A spraying aircraft takes its battery plug through the floor of its plastic body. The connector is fixed to the frame above, not to the floor, so a gap is left round it that must be shut against spray and washing water.

- Connector body: 36 x 16 mm, corners of 2 mm radius, standing upright through the floor.
- Opening in the floor: 39 x 19 mm, centred on the connector. The floor is flat, 2 mm thick, of ASA.
- Above the floor's inner face, two screw ends stop at 2.5 mm, 23 mm to either side of the centre along the long axis.
- The floor is lowered off the connector for service, and must go back on without tools at the seal.
- No load but the rubbing of the connector.
- Wet crop chemicals, dust, sun-warmed plastic.
- 400 a year.

The gap is 1.5 mm all round and has to stay soft, because floor and connector are held by different parts. I use a flat EPDM sheet gasket, bonded to the floor's inner face. EPDM stands water and weather. Mineral oil and the solvents in some crop chemicals swell it, so the seal is washed soon after such a spray, and replaced once its lip has gone soft or wavy.

The window is 35.4 x 15.4 mm, so its lip presses on the connector by 0.3 mm on each side. From the edge of the floor's opening the lip is free for 1.8 mm, 0.3 mm more than the gap, enough to bend when the floor is pushed on.

Outside it measures 54 x 34 mm with 6 mm corners. That leaves a bonded band 7.5 mm wide on all four sides.

The sheet is 2 mm thick and passes under the screw ends with 0.5 mm to spare; a 3 mm sheet would touch them. A laser cuts it straight from the sheet, so 400 a year need no die.

The model, in FreeCAD:

```python
"""Inlet seal."""

import FreeCAD as App
import Part
from FreeCAD import Vector

INLET_BODY = (36, 16)
INLET_SEAL = (54, 34)
INLET_SEAL_T = 2
INLET_SEAL_GRIP = 0.3


def rounded_plate(length, width, radius):
    plate = Part.makeBox(length, width, INLET_SEAL_T, Vector(-length / 2, -width / 2, 0))
    corners = [e for e in plate.Edges if e.BoundBox.ZLength > INLET_SEAL_T / 2]
    return plate.makeFillet(radius, corners)


def round_the_inlet(gap):
    return rounded_plate(INLET_BODY[0] + 2 * gap, INLET_BODY[1] + 2 * gap, 2 + gap)


# Bonded on the shell's floor; its lip hugs the battery's inlet
seal = rounded_plate(*INLET_SEAL, 6).cut(round_the_inlet(-INLET_SEAL_GRIP))

result = seal
Part.show(result)
```
